Between its two nuts, a greased 16 mm lead screw in a wet sewer machine has to stay covered while the nuts travel from 465 mm apart to 257 mm, measured between the facing sides of their carriers. This cover is half of a telescope: it is fixed to one nut's 22.7 mm tail, which stands 10 mm out of its carrier, and slides over a tube 22 mm outside and 245 mm long that comes from the other nut. Three conduits beside the screw leave a free circle of 31 mm, no load acts but rubbing, and 30 are needed a year.

The two ends of the travel settle the length. At 245 mm, the tubes still overlap by 2 x 245 - 465 = 25 mm when the nuts are farthest apart. When they are closest, 257 - 245 = 12 mm stays free before this tube meets the other carrier. The 22 mm tube inside it comes nearer: it ends 12 - 10 = 2 mm short of the tail that this tube is fixed to.

The diameter follows from what is inside. A 23 mm bore gives 0.5 mm all round over the 22 mm tube, enough for slight misalignment yet little enough to hold grease in. It also leaves a thin gap round the nut's tail for a bed of silicone. With a 1 mm wall the outside is 25 mm, which clears the conduits by 3 mm.

Nothing loads it, so I use light 6061 tube, turned to length. Both ends are chamfered 0.3 mm inside and out, so that they don't scrape the tube they slide over.

The part in CadQuery (millimetres):

```python
"""Outer screw tube."""

import cadquery as cq

SCREW_TUBE_DS, SCREW_TUBE_WALL, SCREW_TUBE_L = (22, 25), 1, 245  # outside diameters of the telescope that covers the lead screw's middle
TUBE_EDGE = 0.3


def ring(d, bore, length):
    return cq.Workplane("XY").circle(d / 2).circle(bore / 2).extrude(length)


d = SCREW_TUBE_DS[1]

result = ring(d, d - 2 * SCREW_TUBE_WALL, SCREW_TUBE_L).edges("%CIRCLE").chamfer(TUBE_EDGE)
```
